- Shaft of a flooded thruster motor. It runs at 3,600 rpm in river water, which is its only lubricant.
- It turns in two plastic sleeves, made with a 6 mm bore and then pressed into their housing with 0.08 mm of interference. Their thrust faces look outward, 43 mm apart.
- Against each thrust face runs a 1.5 mm washer that must turn with the shaft. Its bore has a flat 2.6 mm from the axis.
- Beyond the front washer: a collar, 6 mm bore, 8 mm long. Beyond the rear one: the rotor's hub, 6 mm bore, 6 mm long. Each has an M4 set screw.
- The propeller is screwed to the rotor, so the shaft carries no drive torque. It carries up to 40 N of reverse thrust to the collar.
- Total end float about 0.4 mm. 300 a year.

Silty water and plastic bearings call for a smooth surface that does not rust: 316 bar, turned, with journals and rotor seat ground.

The running part is 5.88 mm across. In a 6 mm sleeve that leaves 0.12 mm for water and for some swelling of the plastic. Pressing the sleeves in can close their bore by up to about 0.08 mm, which would leave only 0.04 mm, so they must be reamed to 6 mm once they are in. The rotor's seat is 5.98 mm, because play there would throw the rotor off centre.

Each end has a flat 2.5 mm from the axis. It does three jobs: it turns the washer, gives the set screw a firm face, and stops the washer where it ends. The flats begin 0.2 mm outside the thrust faces, so the shaft itself sets 0.4 mm of end float, and the fitter cannot clamp the bearings.

Length follows from the stack: 43 + 0.4 + 3 + 8 + 6 = 60.4 mm. Both ends are chamfered 0.5 mm to enter sleeves and hub.

CAD program (CadQuery, mm):

```python
"""Motor shaft. z runs from front to rear; z = 0 lies 2.5 mm behind the front thrust face."""

import cadquery as cq

BEARING_TUBE_END = 38
SLEEVE_FLANGE_T = 2.5
THRUST_T = 1.5
SHAFT_D, SHAFT_PLAY, SEAT_PLAY, SHAFT_FLAT, END_PLAY = 6, 0.12, 0.02, 2.5, 0.2
FRONT_FLAT, AFT_FLAT = -SLEEVE_FLANGE_T - END_PLAY, BEARING_TUBE_END + SLEEVE_FLANGE_T + END_PLAY  # the thrust washers stop where the flats end
BELL_Z = AFT_FLAT + THRUST_T
COLLAR_L = 8
BELL_END, SHAFT_FRONT = BELL_Z + 6, FRONT_FLAT - THRUST_T - COLLAR_L


def lathe(profile):
    """Revolves a profile of (radius, z) about z."""
    return cq.Workplane("XZ").polyline(profile).close().revolve(360, (0, 0), (0, 1))


run, hub = (SHAFT_D - SHAFT_PLAY) / 2, (SHAFT_D - SEAT_PLAY) / 2
shaft = lathe([(0, SHAFT_FRONT), (run - 0.5, SHAFT_FRONT), (run, SHAFT_FRONT + 0.5), (run, BELL_Z), (hub, BELL_Z), (hub, BELL_END - 0.5),
               (hub - 0.5, BELL_END), (0, BELL_END)])
for z in (FRONT_FLAT - 20, AFT_FLAT):
    flat = cq.Workplane("XY").box(SHAFT_D, 2, 20, centered=(True, False, False))
    shaft = shaft.cut(flat.translate((0, -SHAFT_FLAT - 2, z)))

result = shaft
```
